One conductor has to carry a 6 MHz sensor signal through an alumina bead in a vacuum wall. Measured from the flange's inner floor toward the air side, the bead runs from 7 to 11 and has a 1.5 bore; the conductor is furnace-brazed into it and must hold helium-tight through bakes at 165 °C. A spring socket with a 0.85 bore is crimped on afterwards, its rear face at 5.0 and its solid part 3 long. At the other end, a connector's solder cup of 1.35 bore is screwed blind over the conductor; its mouth stops at 18.0 and it is 3 deep. Its direct-current resistance must be a small part of 1 ohm. Make 800 a year.

Kovar is chosen because it expands almost like alumina, so the brazed joint survives cooling and baking. The pin is turned from bar and nickel-plated.

The shank is 1.44, which leaves 0.03 a side in the bead for filler and plating. A collar 2.0 across and 0.5 thick rests on the bead's end at 11 and sets the depth. On the vacuum side a stub of 0.82, 2.8 long, enters the socket, whose rear face stops on the shank's shoulder at 5.0.

The tail is 1.1 thick and reaches 20.5, which is 2.5 into the cup, with 0.12 a side for solder. Its last 0.8 tapers to 0.2, so the cup finds it as the connector turns. Over 18.3 of length the direct-current resistance is about 11 milliohms.

The model, in FreeCAD:

```python
"""Centre pin."""

import FreeCAD as App
import Part
from FreeCAD import Vector

FLANGE_T = 12.7
FLOOR = 1.2
HOUSING_SEAT_DEPTH = 2
SHELL_NOSE = 4.3
INSULATOR_RECESS = 0.8
SLEEVE_Z = 4.5
SLEEVE_FREE = 2.5
BEAD_L = 4
PIN_D, PIN_COLLAR_D, PIN_COLLAR_L, STUB_D, STUB_L = 1.44, 2, 0.5, 0.82, 2.8  # the collar sets its depth in the bead
TAIL_D, TAIL_TIP, TAIL_POINT, TAIL_DEPTH = 1.1, 0.2, 0.8, 2.5  # the pin's pointed tail reaches into the jack's cup
SPRING_L = 8.5
HOUSING_L = 23.3
WASHER_T = 0.5
CONTACT_TAIL = 15.3
FACE_Z = INSULATOR_RECESS - SHELL_NOSE
BEAD_Z = SLEEVE_Z + SLEEVE_FREE
HOUSING_Z = FLANGE_T - FLOOR - HOUSING_SEAT_DEPTH
JACK_Z = HOUSING_Z + HOUSING_L + WASHER_T
STUB_Z, COLLAR_Z, TIP_Z = FACE_Z + SPRING_L, BEAD_Z + BEAD_L, JACK_Z - CONTACT_TAIL + TAIL_DEPTH
PIN_VACUUM_END = [(STUB_D / 2, STUB_Z - STUB_L), (STUB_D / 2, STUB_Z), (PIN_D / 2, STUB_Z), (PIN_D / 2, COLLAR_Z), (PIN_COLLAR_D / 2, COLLAR_Z)]
PIN_AIR_END = [(TAIL_TIP / 2, TIP_Z), (TAIL_D / 2, TIP_Z - TAIL_POINT), *[(size / 2, COLLAR_Z + PIN_COLLAR_L) for size in (TAIL_D, PIN_COLLAR_D)]]


def section(*corners):
    """Half section through (radius, z) corners, to be revolved about z."""
    points = [Vector(r, 0, z) for r, z in corners]
    return Part.Face(Part.makePolygon(points + points[:1]))


pin = section((0, STUB_Z - STUB_L), *PIN_VACUUM_END, *reversed(PIN_AIR_END), (0, TIP_Z)).revolve(Vector(0, 0, 0), Vector(0, 0, 1), 360)

result = pin
Part.show(result)
```
